An instrument cabinet, 244 mm square, gets a frame of four equal bars at the bottom and another at the top. You design the bar. Twenty cabinets a year need 160.

Describe it as a bottom bar: y inward from the cabinet's outer face, z up from the underside, x from mid-length.
- Floor or lid: a 1.5 mm sheet, 236.4 mm square, flush with z = 0. The floor is held to each bar by an M3 screw at x = 0, y = 10.5.
- Side covers: 1.5 mm sheets that slide in without screws, their outer face 1.25 mm in from the cabinet's side, about 3 mm into the bar.
- Inner frame: stands on the bar at z = 11, with M3 threads at x = ±95, y = 7.5.
- Earth: the cabinet holds 230 V mains, and the earthed inner frame must earth each bar through these two screws.

The cabinet's strap lifts a crossbar, which presses with 30 N on the inner face of each top side bar at mid-length; an M3 screw at y = 10.5 keeps it there. The frame's screw heads must not show outside.

All eight bars can be the same piece if one section does every job, so I put the features into an extruded profile of 6063 aluminium. It takes 160 x 0.244 = 39 m a year. After that each bar only needs two mitre cuts and three holes.

The section is 16 mm wide and 11 mm high. A rebate 1.5 mm deep leaves an outer lip 3.5 mm wide, and the sheet drops in flush with 0.3 mm of play on each side. In the opposite face a groove 1.8 mm wide and 3 mm deep takes the side cover.

The frame's screws enter from the rebate, their heads sunk 3.5 mm, so the sheet hides them. The middle M3 thread runs through 9.5 mm of metal.

When the cabinet is lifted, 30 N at the middle of the 190 mm between screws bends the bar with 1,425 N mm. Its solid part, 13 x 9.5 mm, sees less than 10 MPa even beside the hole. The bars are anodised. That coat insulates, so the seats under the frame's screw heads are masked and stay bare: through these screws the bar is earthed.

The part in CadQuery (millimetres):

```python
"""Rim. A mitred profile, with a rebate for floor or lid and a groove for the side cover."""

import cadquery as cq

CLEARANCE = {2: 2.4, 2.5: 2.9, 3: 3.4, 4: 4.5, 5: 5.5, 6: 6.6}  # ISO 273
COUNTERBORE = {2.5: 5.2, 3: 6.2, 4: 7.8, 5: 9.5, 6: 11}
CAB = 244
RIM_H = 11
RIM_W = 16
SHEET_T = 1.5
INSET = 3.5
GROOVE = (1.1, 2.9, 3)
BAR_T = 8
RIM_SCREW = 27
BAR_MID = INSET + BAR_T / 2


def about(width):
    return (-width / 2, width / 2)


RIM_HOLES = about(CAB - 2 * RIM_SCREW)
FLOOR_SCREW = 10.5
RIM_SECTION = [(0, 0), (INSET, 0), (INSET, SHEET_T), (RIM_W, SHEET_T), (RIM_W, RIM_H), (GROOVE[1], RIM_H),
               (GROOVE[1], RIM_H - GROOVE[2]), (GROOVE[0], RIM_H - GROOVE[2]), (GROOVE[0], RIM_H), (0, RIM_H)]

mitre = cq.Workplane("XY").polyline([(-CAB / 2, 0), (CAB / 2, 0), (0, CAB / 2)]).close().extrude(RIM_H)
screws = [(x, BAR_MID) for x in RIM_HOLES]

result = (
    cq.Workplane("YZ")
    .polyline(RIM_SECTION).close()
    .extrude(CAB / 2, both=True)
    .intersect(mitre)
    .copyWorkplane(cq.Workplane("XY", origin=(0, 0, SHEET_T)))
    .pushPoints(screws).circle(CLEARANCE[3] / 2).cutBlind(RIM_H)
    .pushPoints(screws).circle(COUNTERBORE[3] / 2).cutBlind(3.5)
    .pushPoints([(0, FLOOR_SCREW)]).circle(3 / 2).cutBlind(RIM_H)
)
```
